Please design the housing that holds the motor of a robot's large joint and joins it to the gear. Measure from its front face.

- Gear ring: its 54.99 mm spigot enters by 1.5 mm. Twelve M3 screws on a 62 mm circle, the first at 15°, end 6 mm deep. The gear's cam reaches 1 mm in.
- Front shaft bearing: 21 mm outside, from 2.5 to 6.5 mm. It pushes forward; its inner ring, 18 mm across, must run free.
- Stator: 59.96 mm, from 10 to 23 mm, to be bonded. Its windings are 56.8 mm across and stand out 3 mm at each end.
- Rear plate: a 59.99 mm spigot, 1.5 mm long, with its face at 31.9 mm. Four M2 screws on a 64.5 mm circle, the first at 65°, end 4.5 mm deep.

The whole slides into a 70 mm bore. Motor torque is 0.84 N m, and the stator's heat must get out. We build 2,400 a year.

Gear, bearing and stator must share one axis, and every seat is round, so I turn the housing from 6061-T6, which also leads the stator's heat outward. It is 69 mm across, 0.5 mm clear of the bore all round.

The bearing seat and the 60 mm stator bore both open to the rear, so one holding cuts them together. The 55 mm front pilot and the stator bore's mouth are held to JS6.

A web from 1.6 to 6.5 mm carries the bearing. A 0.9 mm lip with an 18.6 mm hole takes the forward push and clears the inner ring. The stator stops on a 1.2 mm shoulder at 10 mm. Ahead of it the bore is 57.6 mm, 0.4 mm clear of the windings.

The M3 threads are 6.8 mm deep and leave 2 mm of metal outside them. The M2 threads sit in the middle of the 4.5 mm wall round the stator. The housing is anodised black.

The part in build123d (millimetres):

```python
"""Large motor housing. Its front face lies at z = 38.5, and z runs toward the rear plate."""

import math
from types import SimpleNamespace as Sizes
from build123d import *

SPIGOT = 1.5
GASKET_T = 0.7
SLIDE_T = 0.5
SEAM_GAP = GASKET_T + SLIDE_T
PITCH = {2: 0.4, 2.5: 0.45, 3: 0.5, 4: 0.7, 6: 1}
BALL_OD = 21
BALL_LIP = 18.6
BUSH_L = 4
CIRCLIP_T = 1
NIP = 0.03
CLAMP_GAP = 0.15  # stays open between bearing housing and gear housing, so that their screws clamp the outer ring
PILLAR_H = 3
READER_T = 1
SPACER_H = 4
BOSS_T = 3.5
SCREWS = 6
PLATE_SCREWS = 4
PLATE_START = 65
PLATE_T = 5
GAP = 0.5
RIM = 1.2
GROOVE = 1


def module(**given):
    """One size of joint module, with the stations of its stack."""
    m = Sizes(**given)
    m.brake = m.board.brake
    m.z_nose = m.flange + GAP
    m.z_bearing = m.z_nose + m.lip
    m.z_boss = m.z_bearing + m.roller[2]
    m.z_journal = m.z_boss - SPIGOT - NIP
    m.z_split = m.z_boss + SPIGOT - CLAMP_GAP
    m.z_motor = m.z_boss + m.cup
    m.z_spline = m.z_motor - m.spline
    m.z_wall = m.z_motor + m.wall
    m.z_stack = m.z_wall + GAP + m.winding
    m.z_stack_end = m.z_stack + m.stack
    m.z_star = m.z_stack_end + m.star_rise
    m.z_disc = m.z_star - m.disc[2]
    m.z_rear_ball = m.z_star + m.brake.t + CIRCLIP_T + m.brake.edge
    m.z_bush = m.z_rear_ball - BUSH_L
    m.z_plate = m.z_rear_ball + SPIGOT
    m.z_back = m.z_rear_ball + PLATE_T
    m.z_front_ball = m.z_motor + 2.5
    m.z_reader = m.z_back + PILLAR_H
    m.z_board = m.z_reader + READER_T + SPACER_H
    m.z_top = m.z_board + m.board.t
    m.z_seam = (m.rows[0] + m.rows[1]) / 2
    m.z_rim = m.z_seam + SEAM_GAP / 2
    m.z_clock = (m.flange - 2.2, m.z_rim + 1.6)
    m.z_clamp = m.z_boss + BOSS_T
    m.recess = m.z_clamp + m.clamp - m.hub_bolts[2] - 0.4
    m.tube, m.bore, m.case, m.plate_pcd = m.board.tube, m.board.tube - 2, m.d - 1, m.d - 5.5
    m.groove_r, m.relief_r = m.shell / 2 - GROOVE, m.d / 2 + RIM + 0.3
    return m


BIG_BRAKE = Sizes(name="Brake", t=1.5, root=15.5, tip=19, tooth=4, r=18, angle=135, pin=3, stroke=2.5, nose=6, pitch=0.75, neck=0, core=5, d=9, top=12, watts=2,
                  flats=8, plug=(-23.2, -5.5, 90), leads=(215, 28), edge=1.4)
BIG_BOARD = Sizes(name="Large", d=57, t=1.6, pillars=23, hole=9, tube=11, brake=BIG_BRAKE, phase_x=2.25, phase_r=23.5, phase_pitch=4.2, out_r=15, wire_hole=1.7,
                  outlets=("+24V", "GND"), bundle=3.6, grip=3.3)
LARGE = module(name="Large", d=70, shell=80, band=7, rows=(5, 17), radial=(3, 10), clock=30, flange=9, lip=3, roller=(30, 55, 10, 8.36), seal=(38, 48), sink=5,
               frame=20, ratio=100, teeth_d=50.8, pilot=55, cup=16, spline=7, boss=34, clamp=4.5,
               hub_bolts=(8, 4, 25, 21.5), hub_pins=(4, 2.5, 24.8), ring_bolts=(12, 3, 30, 62), link_bolts=(SCREWS, 4, 12, 44),
               wall=6.5, stator=60, stack=13, winding=3, air=42, rotor=33, lead_r=26, liner=4.5, star_rise=3.5, disc=(0.5, 1.25, 0.8, 310),
               ring_pins=(3, 3, 20, 90), tie=10, board=BIG_BOARD, motor_nm=0.84, watts=264, rated=60, peak=107)


def broken(points):
    """An outline of (radius, z) corners; a third number is the chamfer of that corner."""
    out = []
    for before, corner, after in zip(points[-1:] + points[:-1], points, points[1:] + points[:1]):
        for other in (before, after) if len(corner) > 2 else (None,):
            f = corner[2] / math.dist(corner[:2], other[:2]) if other else 0
            out.append((corner[0] + f * (other[0] - corner[0]), corner[1] + f * (other[1] - corner[1])) if other else corner)
    return out


def half_section(points):
    with BuildSketch(Plane.XZ, mode=Mode.PRIVATE) as sketch:
        with BuildLine():
            Polyline(*broken(points), close=True)
        make_face()
    return sketch.sketch


def turned(points):
    with BuildPart() as part:
        revolve(half_section(points), Axis.Z)
    return part.part


def tapped(thread, depth):
    """A blind tapped hole from z = 0 downward, with the tap drill's run-out and point."""
    core, deep = (thread - PITCH[thread]) / 2, depth + 2 * PITCH[thread]
    return turned([(0, 1), (thread / 2, 1), (thread / 2, -depth), (core, -depth), (core, -deep), (0, -deep - 0.6 * core)])


def polar(radius, angle):
    return radius * math.cos(math.radians(angle)), radius * math.sin(math.radians(angle))


def circle_of(count, pcd, start=0):
    return [polar(pcd / 2, start + 360 * k / count) for k in range(count)]


def on_face(points, z, way=1):
    """Places on a face square to Z, which looks along +Z or -Z."""
    return [Pos(x, y, z) * Rot(90 - 90 * way, 0, 0) for x, y in points]


def ring_holes(m):
    return circle_of(m.ring_bolts[0], m.ring_bolts[3], 180 / m.ring_bolts[0])


def plate_holes(m):
    return circle_of(PLATE_SCREWS, m.plate_pcd, PLATE_START)


def ring_depth(m):
    """Thread in the motor housing for a through screw."""
    return m.z_nose + m.sink + m.ring_bolts[2] - m.z_motor + 0.8


def motor_housing_outline(m):
    relief, floor = m.stator / 2 - 1.2, m.z_motor + SPIGOT + 0.1
    return [(m.pilot / 2, m.z_motor, 0.3), (m.case / 2, m.z_motor, 0.3), (m.case / 2, m.z_plate, 0.3), (m.stator / 2, m.z_plate, 0.3), (m.stator / 2, m.z_stack), (relief, m.z_stack),
            (relief, m.z_wall), (BALL_OD / 2, m.z_wall, 0.3), (BALL_OD / 2, m.z_front_ball), (BALL_LIP / 2, m.z_front_ball), (BALL_LIP / 2, floor), (m.pilot / 2, floor)]


PLATE_THREAD = 5.8
m = LARGE

with BuildPart() as housing:
    revolve(half_section(motor_housing_outline(m)), Axis.Z)
    with Locations(*on_face(ring_holes(m), m.z_motor, -1)):
        add(tapped(m.ring_bolts[1], ring_depth(m)), mode=Mode.SUBTRACT)
    with Locations(*on_face(plate_holes(m), m.z_plate)):
        add(tapped(2, PLATE_THREAD), mode=Mode.SUBTRACT)

result = housing.part
```
